On top of a robot's elbow, two posts carry a channel for an air hose, and this part is the seat between them and the casting. The casting offers two machined rails, each 26 mm wide and 100 mm apart between centres, with two M10 threads in each, 184 mm apart; the posts are screwed down at the same four points, and their feet are 40 mm long and reach from 33 to 66 mm either side of the middle. A cable clamp begins 34 mm in front of the front threads, and 28 mm behind the rear threads the machining ends at a raw step 3 mm high. The hose pulls with up to 266 N, 106 mm above the rails, in a dusty hall that is washed down. We make 2,000 a year, and our edge tumbler takes pieces up to 300 mm long.

The posts' feet are wider than the rails, so on their own they would overhang the edges. A flat plate across both rails carries each foot over its whole area.

The load is small: 266 N × 0.106 m = 28 N m, shared by four M10 screws. Mild steel S235, 6 mm thick, is ample and cheap, and it lies flat without any bends. It is laser-cut in one pass with its four 11 mm holes, then powder-coated against the wash water.

The outline follows the feet. At 232 × 140 mm the plate reaches 3 to 5 mm past them on every side and stops 11 mm short of the cable clamp and 3 mm short of the raw step. It also fits the tumbler, so nobody has to break its edges by hand. The corners are rounded to 10 mm. The screws that hold the posts go through the plate into the rails, so it needs no fasteners of its own.

The model, in FreeCAD:

```python
"""Elbow plate, with its underside on z = 0. x runs forward from the elbow's axis, which lies 5 mm behind the middle of the four holes."""

import FreeCAD as App
import Part
from FreeCAD import Vector

CLEAR = {3: 3.4, 4: 4.5, 5: 5.5, 6: 6.6, 8: 9, 10: 11, 12: 13.5, 14: 15.5, 16: 17.5, 24: 30}


def grid(half_u, half_v, about=(0, 0)):
    return [(about[0] + u * half_u, about[1] + v * half_v) for u, v in ((1, 1), (-1, 1), (-1, -1), (1, -1))]


RAIL_HOLES = grid(92, 50, (5, 0))
THICK_SHEET = 6

thick = THICK_SHEET
radius = 10
holes = [(CLEAR[10], RAIL_HOLES)]

plate = Part.makeBox(232, 140, thick, Vector(-112, -70, 0))
corners = [e for e in plate.Edges if e.BoundBox.ZLength > thick / 2]
part = plate.makeFillet(radius, corners)
for d, spots in holes:
    for x, y in spots:
        part = part.cut(Part.makeCylinder(d / 2, thick, Vector(x, y, 0)))

result = part
Part.show(result)
```
